- Carries a servo's motor, angle sensor and the lower ends of its gear shafts.
- Datum: motor's front face, at the case's centre.
- Motor at x = 9.25: pilot 5.0 x 0.8 mm, two M1.6 screws at y = ±5.5. Its pinion, 3.5 mm across, spans z = 1.2 to 3.0.
- Centre pin's bush, 5.0 mm, at x = 0.75, top at z = 1.8. A wheel 14.6 mm across turns on that pin at z = 1.9 to 2.65 and meshes with the pinion.
- Short pin, 1.49 mm, at x = 9.65, starting at z = 4.3. The gear on it is hollow below: 7.7 mm wide at z = 3.0, closed at 7.5.
- Output bearing 13 x 3.5 mm at x = -10, z = -2.0 to 1.5; about 395 N.
- Sensor below it: face at z = -3.4, pilot 5.0 mm, screw plate at -7.4, screws at y = ±6.4.
- Metal case: pocket 37.96 x 17.96 mm, floor at z = 0, a seal round it. Top cover: slot-shaped room, 37.8 x 17.8 mm, from z = 1.0.
- Four 2 mm case screws run up past the deck into the top cover, at x = ±17.5, y = ±7.5.
- 20,000 a year.

The seats of the shafts and the motor set the gear centres, so they all belong in one moulding, PA6-GF30, with positions held to 0.12 mm.

The plate is 1.6 mm thick. Its 1 mm flange is clamped between case and cover, and a rim 1 mm thick wedges in the cover, 0.04 tight a side, to line up both ends of each shaft.

The short pin stands only 0.4 mm off the motor's axis, so it cannot pass the pinion. A tower 7.2 mm across roofs the pinion over, and a turret on it grips the pin over 3.1 mm. A window above the plate lets the wheel in, while the motor's pilot hole stays a whole ring.

The output bearing sits in a cup 15.2 mm across, with the sensor under its floor on two bosses.

All the edges seat or face the seal, so no gate may lie there. The plastic enters through a 2.4 mm stud under the plate, cut off level with the sensor's bosses.

The part in FreeCAD (millimetres):

```python
"""Gear deck. The part's origin is the motor's front face, at the case's centre; the levels below, such as deck_z, count from the case's underside, 24.5 mm lower."""

import math
import FreeCAD as App
import Part
from FreeCAD import Vector

case_l, case_w = 40.0, 20.0
seam_high = 25.5
draft, steep = 0.6, 3.0  # degrees, on walls and on low steps
lead_in = 0.3
screw_x = 17.5
screw_y = 7.5
case_corners = [(sx * case_l / 2, sy * case_w / 2) for sx in (-1, 1) for sy in (-1, 1)]
output_x = -10.0
last_centres, stage_centres, first_centres = 10.75, 8.9, 8.5
centre_x = output_x + last_centres
short_x, motor_x = centre_x + stage_centres, centre_x + first_centres
gear_wall = 1.1  # leaves 0.3 round the output wheel
sleeve_lip = 0.4
channel_d = 2.2
gland_w = 0.7  # each gasket's groove, between the lip and the deck's flange or the bottom cover's tongue
tongue_inset = sleeve_lip + gland_w
end_play = 0.1  # at each face of a compound gear, and along the output shaft
deck_z, deck_top = 24.5, 26.1
gear_2_z = 27.5
dome_hollow = 4.5
short_bore = 1.5
bush_d = 5.0
grip = 0.04  # what a moulded seat is tight by; the bushes' knurl bites deeper, and each bearing is trapped both ways
bearing_d = 13.0
ring_t = 0.75
lower_z = 22.5
relief_h = 0.2
deck_grip = 0.04
rim_t = 1.0
rim_z = 28.0
tower_d, tower_room_z, tower_z, turret_d, turret_hole, window_x = 7.2, 27.7, 28.8, 4.6, 1.48, 8.35
turret_z = gear_2_z + dome_hollow - end_play
stud_at, stud_d, sprue_taper = (-2.0, 6.0), 2.4, 1.0  # the deck is gated on a stud in the free room beside the cup, since all its edges seat or hold the gasket
cup_wall, pot_z = 1.1, 21.1  # the lower bearing's cup, with the potentiometer under its floor
motor_boss_d = 5.0
pilot_d = motor_boss_d + 0.05
motor_screw_y = 5.5
motor_screw_d = 1.6
motor_screw_z = 25.6
pot_h = 4.0
pot_plate = 0.8
pot_pilot = 5.0
pot_screw_y = 6.4
pot_boss_d = 3.5
pot_screw_d = 1.7
pot_screw_len = 4


def level(z):
    return z - deck_z


def lean(height, angle=draft):
    return height * math.tan(math.radians(angle))


def section(x, points):
    """A face in the XZ plane, from points given as the distance from x and the level."""
    corners = [Vector(x + px, 0, level(pz)) for px, pz in points]
    return Part.Face(Part.makePolygon(corners + corners[:1]))


def turned(x, points):
    """A section turned about the vertical axis at x."""
    return section(x, points).revolve(Vector(x, 0, 0), Vector(0, 0, 1), 360)


def gear_room(low_z, low_inset, high_z, high_inset):
    """The gear room's slot shape between two levels, with its inset at each."""
    low_r, high_r = [case_w / 2 - gear_wall - inset for inset in (low_inset, high_inset)]
    end_x = (case_l - case_w) / 2
    low, high = level(low_z), level(high_z)
    corners = [Vector(-end_x, -low_r, low), Vector(-end_x, low_r, low), Vector(-end_x, high_r, high), Vector(-end_x, -high_r, high)]
    middle = Part.Face(Part.makePolygon(corners + corners[:1])).extrude(Vector(2 * end_x, 0, 0))
    ends = []
    for side in (-1, 1):
        base = Vector(side * end_x, 0, low)
        end = Part.makeCone(low_r, high_r, high - low, base, Vector(0, 0, 1), 180)
        ends.append(end.rotated(base, Vector(0, 0, 1), -90 * side))
    return middle.fuse(ends).removeSplitter()


def pinion_room(top):
    """The motor's pilot, a whole ring through the plate, and the room above it up to that height."""
    neck = pilot_d / 2 - lean(deck_top - deck_z)
    return turned(motor_x, [(0, deck_z), (pilot_d / 2, deck_z), (neck, deck_top), (neck - lean(top - deck_top, steep), top), (0, top)])


def deck_window():
    """The tower's opening toward gear 1, above the plate; it leaves the roof over the pinion's room."""
    profile = section(window_x, [(-tower_d / 2, deck_top), (0, deck_top), (lean(tower_z - deck_top, steep), tower_z), (-tower_d / 2, tower_z)])
    profile.translate(Vector(0, -tower_d / 2, 0))
    return profile.extrude(Vector(0, tower_d, 0)).cut(pinion_room(tower_z))


def deck_skin():
    """The gear deck without what is hollowed from below; its origin lies on the motor's face."""
    # the flange, clamped between the top cover and the middle case, with notches for the case screws
    flange_l, flange_w, flange_h = case_l - 2 * tongue_inset, case_w - 2 * tongue_inset, seam_high - deck_z
    flange = Part.makeBox(flange_l, flange_w, flange_h, Vector(-flange_l / 2, -flange_w / 2, 0))
    notch_l, notch_w = case_l - 2 * screw_x + channel_d, case_w - 2 * screw_y + channel_d
    notch = Part.makeBox(notch_l, notch_w, flange_h, Vector(-notch_l / 2, -notch_w / 2, 0))
    notch = notch.makeFillet(channel_d / 2, [e for e in notch.Edges if e.BoundBox.ZLength > flange_h / 2])
    flange = flange.cut([notch.translated(Vector(x, y, 0)) for x, y in case_corners])

    # the rim, which wedges in the top cover and so lines up the two ends of each shaft
    rim = gear_room(seam_high, -deck_grip, rim_z, lean(rim_z - seam_high) - deck_grip)
    rim = rim.makeChamfer(lead_in, [e for e in rim.Edges if e.BoundBox.ZMin > level(rim_z) - 0.01])
    inset = rim_t - deck_grip
    deck = flange.fuse(rim).removeSplitter()
    deck = deck.cut(gear_room(deck_top, inset + lean(rim_z - deck_top), rim_z, inset))

    # the lower bearing's cup, the potentiometer's bosses, and the gate's stud, which is cut off level with them
    cup_r, cup_h = bearing_d / 2 + cup_wall, deck_z - pot_z
    below = [Part.makeCone(cup_r - lean(cup_h), cup_r, cup_h, Vector(output_x, 0, -cup_h))]
    height = deck_z - pot_z + pot_h
    for side in (-1, 1):
        below.append(Part.makeCone(pot_boss_d / 2, pot_boss_d / 2 + lean(height), height, Vector(output_x, side * pot_screw_y, -height)))
    below.append(Part.makeCone(stud_d / 2 - lean(height, sprue_taper), stud_d / 2, height, Vector(stud_at[0], stud_at[1], -height)))
    deck = deck.fuse(below).removeSplitter()
    seat, relief = (bearing_d - grip) / 2, bearing_d / 2 - ring_t
    deck = deck.cut(turned(output_x, [
        (0, deck_top), (seat + lead_in, deck_top), (seat, deck_top - lead_in), (seat, lower_z), (relief, lower_z),
        (relief - relief_h, lower_z - relief_h), (0, lower_z - relief_h)]))

    # seat for the centre pin's bush
    deck = deck.cut(Part.makeCylinder((bush_d - grip) / 2, deck_top - deck_z, Vector(centre_x, 0, 0)))
    deck = deck.cut(Part.makeCone(bush_d / 2 - 0.1, bush_d / 2 + 0.2, lead_in, Vector(centre_x, 0, level(deck_top) - lead_in)))

    # the tower over the motor pinion, and its turret, which holds the short pin's lightly loaded end
    height = tower_z - deck_top
    tower = Part.makeCone(tower_d / 2, tower_d / 2 - lean(height, steep), height, Vector(short_x, 0, level(deck_top)))
    height = turret_z - tower_z
    turret_base = Vector(short_x, 0, level(tower_z))
    turret = Part.makeCone(turret_d / 2, turret_d / 2 - lean(height, steep), height, turret_base)
    deck = deck.fuse([tower, turret]).removeSplitter()
    deck = deck.cut(Part.makeCylinder(turret_hole / 2, height, turret_base))
    deck = deck.cut(Part.makeCone(short_bore / 2 - 0.1, short_bore / 2 + 0.2, lead_in, Vector(short_x, 0, level(turret_z) - lead_in)))

    # counterbores for the motor's screws
    for side in (-1, 1):
        deck = deck.cut(Part.makeCylinder(motor_screw_d + 0.15, deck_top - motor_screw_z, Vector(motor_x, side * motor_screw_y, level(motor_screw_z))))
    return deck


deck = deck_skin()
deck = deck.cut(deck_window())
deck = deck.cut(pinion_room(tower_room_z))
pot_base = Vector(output_x, 0, level(pot_z))
deck = deck.cut(Part.makeCylinder(pot_pilot / 2 + 0.025, lower_z - pot_z, pot_base))
deck = deck.cut(Part.makeCone(pot_pilot / 2 + lead_in, pot_pilot / 2, lead_in, pot_base))
depth = pot_screw_len - pot_plate + 0.7
for side in (-1, 1):
    deck = deck.cut(Part.makeCone(0.41 * pot_screw_d + lean(depth) / 2, 0.41 * pot_screw_d - lean(depth) / 2, depth,
                                  Vector(output_x, side * pot_screw_y, level(pot_z - pot_h))))
    deck = deck.cut(Part.makeCylinder(motor_screw_d / 2 + 0.1, motor_screw_z - deck_z, Vector(motor_x, side * motor_screw_y, 0)))

result = deck.removeSplitter()
Part.show(result)
```
